Pleated bellows keep dust off the rails on the front of a palletizer's steel column, and their lower end needs something to stand on. The column face is 406 mm wide. The bellows' end frame is as wide, spans 5 to 85 mm out from that face, and is held by three M5 screws 59.8 mm out, at −80, 0 and 80 mm from the centre line; its middle is open. Below it, three M16 cap screws with 24 mm heads hold the column down, 21 mm out at −102, 0 and 102 mm, and must be reached from above with a key. The bellows weigh 1.4 kg. Yearly need: 60.

The load is only 14 N, so threads and access settle this part. It is a flat mild steel plate, laser-cut and welded by its long edge to the column.

The plate is 406.4 mm wide and 84.8 mm deep, so its outline ends flush with the bellows' frame. At 6.35 mm thick it gives an M5 screw almost eight turns of thread. Sheet of 3 mm would give fewer than four and would need nuts underneath, where they are awkward to hold.

Three 32 mm holes lie over the column's screws. They pass the 24 mm heads as well as the key, and they fall inside the open middle of the frame. With the bellows lifted, the screws can be tightened through the shelf.

The outline has 0.5 mm chamfers, since hands work here.

CAD program (FreeCAD, mm):

```python
"""Bellows shelf."""

import FreeCAD as App
import Part
from FreeCAD import Vector

T6 = 6.35
EDGE = 0.5
KEY_HOLE_D = 32
COLUMN_W = 406.4
COLUMN_D = 203.2
FOOT_SCREW_OUT = 21
FOOT_SCREW_Y = (-102, 0, 102)
BELLOWS_X = (208, 288)
FRAME_SCREW_X = 263
FRAME_SCREW_Y = (-80, 0, 80)


def holes(part, spots, d, depth):
    return part.cut([Part.makeCylinder(d / 2, depth, spot - Vector(0, 0, depth)) for spot in spots])


def block(x, y, z):
    """A box between two values on each axis."""
    return Part.makeBox(x[1] - x[0], y[1] - y[0], z[1] - z[0], Vector(x[0], y[0], z[0]))


def break_edges(part, size=EDGE):
    """Chamfers the outline of a plate on both faces."""
    return part.makeChamfer(size, [e for e in part.Edges if e.BoundBox.ZLength < 0.01])


HALF_W = COLUMN_W / 2
FRAME_SCREWS = [Vector(FRAME_SCREW_X, y, 0) for y in FRAME_SCREW_Y]


def make_shelf():
    """Its top face is at z = 0; x counts from the column's rear face, so that the front face, to which it is welded, is at x = COLUMN_D."""
    part = block((COLUMN_D, BELLOWS_X[1]), (-HALF_W, HALF_W), (-T6, 0))
    part = break_edges(part)
    part = holes(part, FRAME_SCREWS, 5, T6)
    part = holes(part, [Vector(COLUMN_D + FOOT_SCREW_OUT, y, 0) for y in FOOT_SCREW_Y], KEY_HOLE_D, T6)  # over the M16 screws that hold the column down
    return part


result = make_shelf()
Part.show(result)
```
